A telescopic drive shaft on a washdown robot starts at a universal joint, and this piece bridges the joint's two posts and holds the shaft. With the joint's centre as datum and z along the shaft, the posts are 16 mm wide, reach from 12.05 to 24 mm on either side, and end at z = 28. Each has a spigot there, 9 mm in diameter and 2 high, and an M5 thread, both 18 mm off the axis. The shaft is 13 mm in diameter and bored 5 for air, and its end stands at z = 32. It must never slip or pull out under 14 N m. A breather with a 6 mm long M6 × 0.75 thread has to connect to that bore from the joint's side. The yearly need is 50.

Torque has to pass from two posts into one round shaft. The bar is milled from stainless 316 flat bar of 30 × 25 mm section, as it is 20 high with its boss. It is 48 × 16 mm and 10 thick, and widens to 22 round the axis.

Each post's spigot sits in a 9 mm hole: 14 N m over 36 mm is 390 N apiece. A 2 mm rebate lets the post's inner face bear on the bar, so it can't twist about its single screw.

A 20 mm boss rises to z = 46, which gives the shaft a 14 mm deep press seat with 3.5 mm of wall. A press fit alone might creep, so a 4 mm cross pin at z = 41 backs it. If the pin carried everything, 14 N m / 13 mm is 1080 N on each shear plane, or 86 MPa.

The breather's hole runs from the underside straight into the shaft's seat, between the posts. The bar is tumbled to round its edges.

CAD program (FreeCAD, mm):

```python
"""Upper fork bar."""

import math
import FreeCAD as App
import Part
from FreeCAD import Vector

LEAD = 0.5  # lead-in chamfer
CLEAR = {3: 3.4, 4: 4.5, 5: 5.5, 6: 6.6, 8: 9}
FORK_GAP = 24.1
FORK_W = 48
POST_R = 8
POST_TOP, POST_X, POST_EDGE = 28, 18, 4
POST_SPIGOT = (9, 2)
BAR_Z, BAR_HUB_D, BAR_CORNER = (26, 36), 22, 3.5
UPPER_BOSS_D, UPPER_BOSS_TOP, BAR_PIN_D, BAR_PIN_Z = 20, 46, 4, 41  # the spline shaft is pressed into the upper fork bar and pinned
SPLINE_D = 13
SPLINE_Z = (32, 552)
VENT = (6, 6, 10, 4)
UP = Vector(0, 0, 1)
DOWN = Vector(0, 0, -1)


def sink(body, d, depth, point, way, lead=0):
    """A round pocket, from the point along the way, with a lead-in."""
    body = body.cut(Part.makeCylinder(d / 2, depth, point, way))
    if lead:
        body = body.cut(Part.makeCone(d / 2 + lead, d / 2, lead, point, way))
    return body


def bar_outline():
    x, y, z = FORK_W / 2, POST_R, BAR_Z[0]
    hub_r = BAR_HUB_D / 2
    bend = POST_EDGE * (1 - math.sqrt(0.5))

    # the fillet between the hub and the long side
    reach = hub_r + BAR_CORNER
    center_y = y + BAR_CORNER
    center = Vector(math.sqrt(reach**2 - center_y**2), center_y, 0)
    on_side = Vector(center.x, y, 0)
    on_hub = center * (hub_r / reach)
    middle = center + ((on_side + on_hub) * 0.5 - center).normalize() * BAR_CORNER

    edges = []
    for turn in (1, -1):  # the two halves, half a turn apart
        def at(px, py):
            return Vector(turn * px, turn * py, z)

        edges += [
            Part.LineSegment(at(x, -y + POST_EDGE), at(x, y - POST_EDGE)).toShape(),
            Part.Arc(at(x, y - POST_EDGE), at(x - bend, y - bend), at(x - POST_EDGE, y)).toShape(),
            Part.LineSegment(at(x - POST_EDGE, y), at(on_side.x, y)).toShape(),
            Part.Arc(at(on_side.x, y), at(middle.x, middle.y), at(on_hub.x, on_hub.y)).toShape(),
            Part.Arc(at(on_hub.x, on_hub.y), at(0, hub_r), at(-on_hub.x, on_hub.y)).toShape(),
            Part.Arc(at(-on_hub.x, on_hub.y), at(-middle.x, middle.y), at(-on_side.x, y)).toShape(),
            Part.LineSegment(at(-on_side.x, y), at(-x + POST_EDGE, y)).toShape(),
            Part.Arc(at(-x + POST_EDGE, y), at(-x + bend, y - bend), at(-x, y - POST_EDGE)).toShape(),
        ]
    return Part.Face(Part.Wire(edges))


def fork_bar_body(boss_d, top):
    """The bar with a boss, and the seats of the posts."""
    body = bar_outline().extrude(Vector(0, 0, BAR_Z[1] - BAR_Z[0]))
    boss = Part.makeCylinder(boss_d / 2, top - BAR_Z[1], Vector(0, 0, BAR_Z[1]))
    body = body.fuse(boss).removeSplitter()
    for side in (-1, 1):  # rebates that keep the posts from twisting
        corner = Vector(side * (FORK_GAP + FORK_W) / 2 - FORK_W / 2, -FORK_W / 2, 0)
        body = body.cut(Part.makeBox(FORK_W, FORK_W, POST_TOP, corner))
    for side in (-1, 1):
        seat = Vector(side * POST_X, 0, POST_TOP)
        body = sink(body, POST_SPIGOT[0], POST_SPIGOT[1] + 0.2, seat, UP, 0.3)
        body = sink(body, CLEAR[5], BAR_Z[1] - POST_TOP, seat, UP)
    return body


def bar_pin_hole(body):
    start = Vector(0, UPPER_BOSS_D / 2 + 1, BAR_PIN_Z)
    return sink(body, BAR_PIN_D, UPPER_BOSS_D + 2, start, Vector(0, -1, 0))


bar = fork_bar_body(UPPER_BOSS_D, UPPER_BOSS_TOP)
bar = sink(bar, SPLINE_D, UPPER_BOSS_TOP - SPLINE_Z[0], Vector(0, 0, UPPER_BOSS_TOP), DOWN, LEAD)
bar = sink(bar, VENT[0], SPLINE_Z[0] - BAR_Z[0], Vector(0, 0, BAR_Z[0]), UP)
bar = bar_pin_hole(bar)

result = bar.removeSplitter()
Part.show(result)
```
